The shaft joins propeller, bell and bearings in a racing quadcopter's motor, at 30,000 rpm with 13 N of upward pull and up to 0.2 N m. Heights are from the motor's mounting face. Two 684 bearings, 4 mm bore, sit at 1 to 5 mm and 10.5 to 14.5 mm; their inner rings are 5.6 mm outside, with shields beyond. The bell's hub has a 5.5 mm bore from 15.6 to 19.5 mm and must never slip. On it stands a propeller hub 7 mm high for an M5 shaft, then a lock nut 7.2 mm high. An O-ring of 1 mm cord under the lower bearing takes up the end play. The rotor must lift out upwards for repair, and the craft flies outdoors. 8,000 a year.

Running fits at this speed call for hard, round seats, and outdoor use for steel that resists rust. So the shaft is turned from stainless 420, hardened, then ground on its two seats.

- **Journal:** 3.99 mm, which slides in both bearings and lets the rotor lift out. A grinding wheel cannot leave a sharp corner at the step: the wheel's radius would hold the upper inner ring, whose own corner may be as small as 0.1 mm, off the step. So the journal has a relief groove 0.5 mm wide and 0.1 mm deep right under the step, turned before hardening. The upper ring keeps 3.5 mm of its 4 mm seat, and the 3.79 mm core, 11.3 mm², is still larger than the section at the tapped foot. At the collar, a 0.3 mm lead in the bell's bore clears the corner.
- **Step:** 5.4 mm wide and 0.3 mm high. It stands on the upper inner ring only and holds the 7 mm collar off the shield.
- **Bell seat:** 5.53 mm in a 5.5 mm bore, a 0.03 mm press. The bell goes on until it meets the collar.
- **Tip:** 5 mm for the M5 thread, ending at 35 mm. Propeller and nut reach 33.7 mm, so the nut is fully engaged.
- **Foot:** it ends 0.8 mm below the lower bearing. A washer pulled against it by an M2.5 screw squeezes the 1 mm O-ring to 0.8 mm.

At the tapped foot, thrust gives only 13 N / 7.6 mm² = 1.7 MPa. The tip also has a 2.05 mm bore, 5 mm deep.

The part in FreeCAD (millimetres):

```python
"""Motor shaft."""

import FreeCAD as App
import Part
from FreeCAD import Vector

M25 = 2.5
COLUMN_TOP = 14.5
BEARING_BORE = 4
BEARING_W = 4
BEARING_ZS = (1, COLUMN_TOP - BEARING_W)
SEAT_Z = 19.5
HUB_Z = 15.6
HUB_BORE = 5.5
SHAFT_D = 5
SHAFT_TOP = 35
TIP_BORE, TIP_DEPTH = 2.05, 5
JOURNAL_D = BEARING_BORE - 0.01  # slides, so that the O-ring preloads the bearings and the rotor lifts out
STEP_D, STEP_H, COLLAR_D, PRESS_D = 5.4, 0.3, 7, HUB_BORE + 0.03
RELIEF_W, RELIEF_T = 0.5, 0.1  # groove under the step, turned before hardening; the grinding wheel runs out in it
ORING_GAP = 0.8
RETAINER_THREAD = 4.5
SHAFT_FOOT = BEARING_ZS[0] - ORING_GAP


def section(points):
    """A half section through points (r, z), to be revolved about z."""
    corners = [Vector(r, 0, z) for r, z in points]
    return Part.Face(Part.makePolygon(corners + corners[:1]))


def shaft_profile(stock=0):
    """(r, z) from the tip down; stock is left on the two seats for grinding."""
    journal, seat, shaft, lead = JOURNAL_D / 2 + stock, PRESS_D / 2 + stock, SHAFT_D / 2, 0.25
    relief = JOURNAL_D / 2 - RELIEF_T
    return [(shaft - 0.5, SHAFT_TOP), (shaft, SHAFT_TOP - 0.5), (shaft, SEAT_Z - 0.2 - lead), (seat, SEAT_Z - 0.2 - 3 * lead), (seat, HUB_Z), (COLLAR_D / 2, HUB_Z),
            (COLLAR_D / 2, COLUMN_TOP + STEP_H), (STEP_D / 2, COLUMN_TOP + STEP_H), (STEP_D / 2, COLUMN_TOP), (relief, COLUMN_TOP),
            (relief, COLUMN_TOP - RELIEF_W), (journal, COLUMN_TOP - RELIEF_W), (journal, SHAFT_FOOT + lead),
            (journal - lead, SHAFT_FOOT)]


shaft = section([(0, SHAFT_TOP), *shaft_profile(), (0, SHAFT_FOOT)]).revolve(Vector(0, 0, 0), Vector(0, 0, 1), 360)
foot = Vector(0, 0, SHAFT_FOOT)
shaft = shaft.cut(Part.makeCylinder(M25 / 2, RETAINER_THREAD, foot))
shaft = shaft.cut(Part.makeCylinder(2.05 / 2, RETAINER_THREAD + 1.5, foot))
shaft = shaft.cut(Part.makeCylinder(TIP_BORE / 2, TIP_DEPTH, Vector(0, 0, SHAFT_TOP - TIP_DEPTH)))

result = shaft
Part.show(result)
```
